Each end of a small crane's boom turns on a hardened or stainless pin of 3.97 mm. The boom has two aluminium side plates, 2 mm thick, with their inner faces 23.5 mm apart. The part it hinges to stands between them and is 22 mm wide. I want a bearing in each side plate, so that the pin never runs on aluminium and the boom cannot rub sideways on its neighbour.

The plates' ends are rounded at 6.5 mm radius or more about the pin, and you may open the hole up to 7 mm. Keep the outer face flush, because a washer sits close to it. The swing is up to 162°, slow, with a drop of oil now and then. Each bearing carries about 60 N in lifting and 240 N when a load snags. At four per crane we use 160 a year.

Slow swings, high pressure and little oil point to phosphor bronze. A collar on the inside deals with the sideways rubbing, so it is a small flanged bush, turned from bar.

The sleeve is 6 mm outside, leaving 1 mm of wall and at least 3.5 mm of plate round the hole. It is 2 mm long, flush with the plate. An interference of 0.025 mm holds it, and the collar stops it from working outward.

There is 0.75 mm between side plate and neighbour. The collar takes 0.5 mm of that, leaving 0.25 mm running gap on each side, and is 8 mm across. It also lengthens the bearing to 2.5 mm: 240 / (4 × 2.5) = 24 MPa when snagged and 6 MPa in lifting.

The bore is 4 mm. Pressing in closes it slightly, so each pair is reamed again in line.

The part in build123d (millimetres):

```python
"""Pivot bush."""

from math import sqrt
from build123d import *

EDGE = 0.3  # lead-in chamfer
PIVOT_PRESS = 0.025
SHEET = 2
PIN_D = 4
BUSH_D = 6
BUSH_COLLAR = 8
BUSH_COLLAR_T = 0.5


def half_section(points):
    """The face that a turned piece is revolved from, through (diameter, z). A third value is the radius of a crown from the point before."""
    edges = []
    for before, (d, z, *crown) in zip([points[-1], *points], points):
        a, b = Vector(before[0] / 2, 0, before[1]), Vector(d / 2, 0, z)
        if crown:
            rise = crown[0] - sqrt(crown[0] ** 2 - (b - a).length ** 2 / 4)
            edges.append(Edge.make_three_point_arc(a, (a + b) / 2 + Vector(0, 1).cross(b - a).normalized() * rise, b))
        elif a != b:
            edges.append(Edge.make_line(a, b))
    return Face(Wire(edges))


def ring_section(outside, inside):
    return half_section([*outside, *reversed(inside)])


def round_bar(d, z0, z1, low=EDGE, high=EDGE):
    """A diameter with both ends chamfered, as (diameter, z); negative chamfers open a bore."""
    return [(d - 2 * low, z0), (d, z0 + abs(low))][not low:] + [(d, z1 - abs(high)), (d - 2 * high, z1)][:1 + bool(high)]


PIVOT_BUSH = ([*round_bar(BUSH_COLLAR, -BUSH_COLLAR_T, 0, EDGE, 0), *round_bar(BUSH_D + PIVOT_PRESS, 0, SHEET, 0)],
              round_bar(PIN_D, -BUSH_COLLAR_T, SHEET, 0, 0))
profile = PIVOT_BUSH

with BuildPart() as ring:
    revolve(ring_section(*profile), Axis.Z)

result = ring.part
```
